Top of a driverless truck's equipment cabinet, which also carries the navigation scanner's post. Measured forward from the truck's rear face and sideways from its middle:

- The walls below end level at 1,893.65 up, with outer faces at 722 to each side, 3 behind and 790 in front. The skin panels outside them finish at 1,900 up.
- At both rear corners a 3 mm skin is folded round the roof, with an inside radius of 3.5.
- Post: 160 mm square flange, centred 708 forward and 390 to the left, with four M6 screws at 66 each way from its centre. Post and scanner weigh about 11 kg and stand 560 tall.
- The scanner's cable comes down through the flange's 32 mm middle hole.
- The scanner must not sway when the truck brakes.
- Yearly need: 20.

The space between wall tops and skin edge is 6.35 mm, and plate of that thickness fills it flush. It also gives the post's M6 screws six turns of thread, so the post comes off from above without anyone holding nuts inside.

The roof is a flat laser-cut S235 blank, 787 x 1,444 mm, welded to the walls. The post stands right behind the front wall, which stiffens the plate where the braking load comes in, so no rib is added.

A 34 mm hole under the post lets the cable and its grommet through. The two rear corners are rounded to 3.5 mm, so they nest in the folded skin. The front corners meet no fold and stay square.

The part in OpenSCAD (millimetres):

```openscad
// Roof. The truck's rear face is x = 0, forward is -x and left is -y; z = 0 is the roof's underside, 1,893.65 up.

$fn = 96;

T3 = 3.04;
T6 = 6.35;
FOLD = 3.5;  // inside radius of all folds
GROMMET_D = 32;
HALF = 725;
BODY_X = -790;
SKIN = HALF - T3;
POST_AT = [-708, -390];
POST_BOLT = 66;
eps = 0.1;


// Rectangular sheet with its two rear corners rounded
module outline() {
    hull() {
        translate([BODY_X, -SKIN])
            square([-T3 - FOLD - BODY_X, 2 * SKIN]);
        for (sy = [-1, 1])
            translate([-T3 - FOLD, sy * (SKIN - FOLD)])
                circle(r = FOLD);
    }
}

module through(d) {
    translate([0, 0, -eps])
        cylinder(d = d, h = T6 + 2 * eps);
}


difference() {
    linear_extrude(height = T6)
        outline();

    translate(POST_AT) {
        through(GROMMET_D + 2);
        for (sx = [-1, 1], sy = [-1, 1])
            translate([sx * POST_BOLT, sy * POST_BOLT])
                through(6);
    }
}
```
